To set the wavelength, up to 900 nm, a monochromator's carriage pushes a 6 mm steel pin that turns the grating, and this lever, 1,200 a year, links pin, grating and spindle. With the origin on the spindle's axis, the pin hangs down at (0, -48) mm, an M4 spring anchor hangs at (0, -24), and the grating's stand lies on top, held by M3 screws at (-44.5, -22.2) and (-17, -16.7); the spindle enters from below with a 6.02 mm seat and a 9 mm collar. The pin takes up to 7 N, the spring pulls with up to 14 N, the grating with its mount weighs about 0.16 kg, and the carriage's top passes 1 mm under the lever.

Wavelength follows the distance from spindle to pin, so that distance is what the part must hold. An error of 0.05 mm in 48 mm would shift 900 nm by 0.9 nm before calibration. Both 6 mm holes are therefore reamed in one jig, after the outline is laser-cut from 6061-T6 plate.

The plate is 6 mm thick. That gives pin and spindle a press fit one diameter long, and the M3 screws two diameters of thread. Strength needs far less: 7 N x 22 mm on the 6 x 18 mm neck is about 0.5 MPa.

The outline is an L. One limb, about 14 mm wide at its end, leaves 4 mm of metal round the pin. The other reaches sideways to carry both of the stand's screws. The underside is flat, as the carriage passes only 1 mm below it. The arm is black anodised, because it moves inside the light path's housing.

CAD program (OpenSCAD, mm):

```openscad
// Sine arm.

$fn = 96;

SLIT_Y = -190;
SLIT_SPAN = 80;
SPREAD = atan2(SLIT_SPAN, -SLIT_Y);
ARM_T = 6;
SINE_BAR = 48;
PIN_D = 6;
GRATING_OFFSET = [-34, -6];
ARM_POST = [0, -24];
GRATING_FEET = [[-14, -30], [14, -30]];
MIRROR_OUT = 23;

function xy(p) = [p[0], p[1]];
function unit(v) = v / norm(v);

// The arc of radius r that rounds corner p between its neighbours a and b.
function corner(a, p, b, r) =
    let (
        u = unit(a - p),
        v = unit(b - p),
        half = acos(u * v) / 2,
        centre = p + unit(u + v) * r / sin(half),
        from = p + u * r / tan(half) - centre,
        start = atan2(from[1], from[0]),
        turn = (cross(p - a, b - p) > 0 ? 1 : -1) * (180 - 2 * half),
        steps = ceil($fn * abs(turn) / 360)
    )
    [for (i = [0 : steps])
        let (t = start + turn * i / steps)
        centre + r * [cos(t), sin(t)]];

// A polygon; a third number rounds that corner.
module outline(points) {
    n = len(points);
    polygon([
        for (i = [0 : n - 1])
            let (p = points[i])
            each len(p) == 3
                ? corner(xy(points[(i + n - 1) % n]), xy(p), xy(points[(i + 1) % n]), p[2])
                : [p]
    ]);
}

module holes(points, d) {
    for (p = points)
        translate(p)
            circle(d = d);
}

// on the sine arm
module grating_mount() {
    rotate(SPREAD / 2)
        translate(GRATING_OFFSET + [0, MIRROR_OUT])
            children();
}

linear_extrude(ARM_T)
    difference() {
        outline([
            [-7, -SINE_BAR - 7, 6],
            [7, -SINE_BAR - 7, 6],
            [11, 13, 10],
            [-55, 0, 6],
            [-50, -30, 6],
            [-10, -26, 8]
        ]);
        holes([[0, 0], [0, -SINE_BAR]], PIN_D);
        holes([ARM_POST], 4);
        grating_mount()
            holes(GRATING_FEET, 3);
    }
```
